Four of these uprights carry an industrial robot for 120 kg loads about a metre above the floor; 1,600 are needed a year. Measured from the floor, each stands on a plate at 50 mm and ends under a 30 mm top plate at 970 mm. The uprights' centres form a square of 1,040 mm, and two beams, 160 wide and 200 high, butt against adjacent faces, centred, between 770 and 970 mm, with 12 mm gussets below them and one more at the foot. When the robot swings, each upright takes 4,400 N sideways and up to 16 kN downward, and its top may sway no more than 0.1 mm. It stands indoors in dust and coolant splash.

Sway decides this part, not strength. Below the beams 720 mm is free, and both ends are held. In bending alone, a 100 × 100 × 5 tube would move 4,400 × 720³/(12 × 210,000 × 2.87 × 10⁶) = 0.23 mm. I take square tube of 200 × 200 × 8 in S235, which moves about 0.03 mm: 0.018 mm in bending and, as it is short and deep, another 4,400 × 720/(81,000 × 3,000) = 0.013 mm in shear. The downward load is then under 3 MPa on some 6,000 mm².

The 200 mm width also suits the joints. With 16 mm outer corners, each face is flat over 168 mm, so the 160 mm beam lands wholly on flat metal. That is the smallest corner of cold-formed tube with this wall; it may be up to 24 mm, and the beam's edges then stand 0.3 mm off the face, which the weld fills.

The part is one square saw cut at each end, 920 mm apart, which fills the height between the two plates. Stock tube needs no other work, and there are no holes. The cut edges are broken 0.25 mm so that paint holds and hands are safe.

The part in build123d (millimetres):

```python
"""Leg. It rises along z from its lower end at z = 0, which stands 50 mm above the floor."""

from build123d import *

SHEET_BREAK = 0.25
PEDESTAL_HIGH = 1000
LEG, TUBE_WALL, TUBE_CORNER = 200, 8, 16
TOP_THICK = 30
FOOT_THICK = 30
SOLE_THICK = 20
LEG_FROM, LEG_TO = FOOT_THICK + SOLE_THICK, PEDESTAL_HIGH - TOP_THICK
CUT = Mode.SUBTRACT
wide = LEG
high = LEG
wall = TUBE_WALL
corner = TUBE_CORNER
long = LEG_TO - LEG_FROM

with BuildPart() as tube:
    with BuildSketch():
        RectangleRounded(wide, high, corner)
        RectangleRounded(wide - 2 * wall, high - 2 * wall, corner - wall, mode=CUT)
    extrude(amount=long)
    chamfer(tube.faces().filter_by(Plane.XY).edges(), SHEET_BREAK)

result = tube.part
```
